An 18 kg battery stands in the tail of our robot. Pegs under it stop it sliding, but nothing yet stops it jumping when the robot hits a bump. Design the hold-down, 1,000 a year.

Take the centre of the battery's top as datum. The battery is 170 mm long, fore and aft, and 410 mm wide. Three posts with M5 threads end 5 mm above its top: two 93 mm behind the datum and 150 mm to either side, and one 101 mm ahead on the centreline. Two carrying handles stand up 20 mm from the top, between 7 and 23 mm ahead of the datum and 55 to 165 mm to either side. The body cover is 25 mm above the battery.

Hold the battery against an upward jolt of 1 g without rattle. A technician must be able to remove the part with one key.

Three posts and two handles suggest a T. The crossbar runs behind the handles and joins the two rear posts. A tongue 40 mm wide passes between the handles to the front post. Everything lies flat, so one laser-cut plate is enough, with no bends.

At 1 g the battery pushes up with 18 × 9.81 = 177 N near the middle of the tongue, which spans 194 mm. The moment is 177 × 93 × 101/194 = 8.6 N m. In 4 mm steel, 40 mm wide, that gives 80 MPa, comfortable for S355. The crossbar is 46 mm wide.

The plate rests on the posts, 5 mm above the battery, which leaves room for a strip of foam under the tongue to take up the rattle. Three 5.5 mm holes take M5 screws from above. The corners are rounded 8 mm, because hands and cables pass close by.

The model, in CadQuery:

```python
"""Battery plate. X points forward, Y left, Z up from its underside; the centre of the battery's top is at (-434, 0, -5)."""

import cadquery as cq

CLEAR = {3: 3.4, 4: 4.5, 5: 5.5, 6: 6.6, 8: 9, 10: 11}
STRAP_T = 4
BATTERY_POSTS = ((-527, 150), (-527, -150), (-333, 0))

(back, reach), _, (front, _) = BATTERY_POSTS
half = [(front + 10, 20), (back + 36, 20), (back + 36, reach + 12), (back - 10, reach + 12)]
plate = (
    cq.Workplane("XY")
    .polyline([*half, *[(x, -y) for x, y in reversed(half)]])
    .close()
    .extrude(STRAP_T)
    .edges("|Z")
    .fillet(8)
    .faces(">Z")
    .workplane(origin=(0, 0, 0))
    .pushPoints(BATTERY_POSTS)
    .hole(CLEAR[5])
)

result = plate
```
